- Needed: 120 a year, for a 3,000 kg tracked robot that is tied down on a truck at four points.
- Seat: the flat end of a 50 mm round post. One M16 screw on the post's axis, the datum, holds the eye.
- Behind the seat plane there are 22 mm to a cover plate; the hook or shackle must pass there.
- In front of the seat plane, eye and screw head together may stand out 33 mm. The head takes 10.
- The opening must accept a shackle or hook of 20 mm section, below the screw.
- Load: 17 kN, mainly downward, in the plane of the seat.
- Exposed to mud, water and knocks.

A plate eye on one screw can turn into line if a lashing pulls hard at an angle, so it needs no set direction. An anticlockwise turn can drag the screw loose, so its thread takes medium thread lock. I cut it by laser from 20 mm S355. With the screw's head it stands out 30 mm, inside the 33 allowed.

The outline is a triangle with its narrow end round the 17.5 mm screw hole, widening downward to a triangular opening. That opening passes a 38 mm circle, so a 20 mm shackle goes in easily and settles on the flat lower bar.

The bar is the weak place. It is 20 × 20 mm over a span of at most 76. Taken as simply supported, 17,000 × 76 / 4 / 1,333 = 242 MPa, against 345 for S355 of this thickness; its solid ends make the true figure lower. All corners of the outline are rounded, inside by 10 mm, to spare lashings and hands. The edges along both faces are still drawn square, and the laser leaves them sharp: they must be broken by 0.5 mm before painting.

The part in FreeCAD (millimetres):

```python
"""Lashing eye."""

from math import sin, tan

import FreeCAD as App
import Part
from FreeCAD import Vector

CLEAR = {4: 4.5, 6: 6.6, 8: 9, 10: 11, 12: 13.5, 16: 17.5, 20: 22}  # clearance holes by thread
LASHING_T = 20


def outline(*corners):
    """A face from rounded corners (x, y, radius)."""
    stops = []
    for before, corner, after in zip((corners[-1], *corners), corners, (*corners[1:], corners[0])):
        here, r = Vector(*corner[:2]), corner[2]
        back, on = ((Vector(*p[:2]) - here).normalize() for p in (before, after))
        half = back.getAngle(on) / 2
        start = here + back * (r / tan(half))
        end = here + on * (r / tan(half))
        crown = here + (back + on).normalize() * (r / sin(half) - r)
        stops.append((start, crown, end))
    edges = []
    for stop, after in zip(stops, (*stops[1:], stops[0])):
        edges.append(Part.Arc(*stop).toShape())
        edges.append(Part.LineSegment(stop[2], after[0]).toShape())
    return Part.Face(Part.Wire(edges))


up = Vector(0, 0, LASHING_T)
part = outline((0, 58, 26), (-72, -92, 14), (72, -92, 14)).extrude(up)
part = part.cut(outline((0, -20, 10), (-38, -72, 10), (38, -72, 10)).extrude(up))
part = part.cut(Part.makeCylinder(CLEAR[16] / 2, LASHING_T))

result = part
Part.show(result)
```
